Inside a sodium-ion cell, anode and cathode strips are wound together into a flat roll. Something must keep them from touching anywhere while ions pass through it. That is this part; count everything that one roll needs as one set.

The anode is 0.145 mm thick and 184 mm high, the cathode 0.185 mm and 182 mm, both centred on the same mid-height. The anode makes 43 turns, the cathode 42 and a last one of bare foil, round straights of 137.5 mm. The anode ends 10 mm before the end of the last straight. The anode starts on a core of wound film, 0.92 mm thick, and a film sleeve of 0.06 mm closes the roll; both are separate parts and count in its thickness. The electrodes may wander by under 1 mm in winding. The finished roll must stay within 33 mm of thickness and 186.5 mm of height.

It is soaked in carbonate electrolyte and pressed flat with the roll. Each cell has two rolls, so 2,000,000 sets a year are needed.

Every turn of anode but the innermost has cathode on both sides, so a set is two films, one on each face of the anode. They are porous insulating film from slit reels, fed in by the winder together with the electrodes.

Thickness counts 85 times on each side of the roll's middle. At 0.02 mm the films leave the roll about 32.5 mm thick. At 0.03 mm they would add 1.7 mm and break the 33 mm limit.

The films are 186 mm high, 1 mm beyond the anode at top and bottom, which covers the winder's wander. At the outer end they run 5 mm past the anode and meet there, so its cut edge is closed in and cannot touch the cathode foil.

The part in CadQuery (millimetres):

```python
"""Separator. Two films, one on each face of the anode; they meet beyond the ends of the electrodes."""

import math
import cadquery as cq

TURNS, FLAT_L, CORE_R = 42, 137.5, 0.3
FOIL, CATHODE_COAT, ANODE_COAT, SEPARATOR_T = 0.015, 0.085, 0.065, 0.02  # 170 and 65 g/m2 a face, 95% active
CATHODE_T, ANODE_T = FOIL + 2 * CATHODE_COAT, FOIL + 2 * ANODE_COAT
ROLL_H = 186
LEAD = 5
LAYER_SET = CATHODE_T + ANODE_T + 2 * SEPARATOR_T
CORE_T = 8 * SEPARATOR_T
ANODE_R = CORE_R + CORE_T


def anode_section(grow=0):
    """The anode and the core that it closes, grown on both faces. It has a turn inside and one outside all cathode coat."""
    end, rise = FLAT_L / 2, LAYER_SET / 2
    early = LEAD if grow else 2 * LEAD
    inner, outer = ANODE_R - grow, ANODE_R + ANODE_T + grow

    # the lead turn laps itself: its round end meets the inside of the next turn here
    lap_y = (outer**2 - (inner + rise) ** 2 + rise**2) / (2 * rise)
    lap = (end + math.sqrt(outer**2 - lap_y**2), lap_y)
    diagonal = outer * math.sqrt(0.5)

    section = cq.Workplane("XY").moveTo(*lap).threePointArc((end + diagonal, diagonal), (end, outer))

    # outer flank, from the core to the tail
    for turn in range(TURNS + 1):
        r = outer + turn * LAYER_SET
        if turn:
            section = section.threePointArc((end + r - rise, rise), (end, r))
        section = (
            section.lineTo(-end, r)
            .threePointArc((-end - r, 0), (-end, -r))
            .lineTo(end - early if turn == TURNS else end, -r)
        )

    # inner flank, from the tail back to the core
    section = section.lineTo(end - early, -(inner + TURNS * LAYER_SET))
    for turn in range(TURNS, 0, -1):
        r = inner + turn * LAYER_SET
        section = (
            section.lineTo(-end, -r)
            .threePointArc((-end - r, 0), (-end, r))
            .lineTo(end, r)
            .threePointArc((end + r - rise, rise), (end, LAYER_SET - r) if turn > 1 else lap)
        )
    return section.close()


# Both films are one piece here
separator = (
    cq.Workplane("XY")
    .add(anode_section(SEPARATOR_T).val())
    .add(anode_section().val())
    .toPending()
    .extrude(ROLL_H)
)

result = separator
```
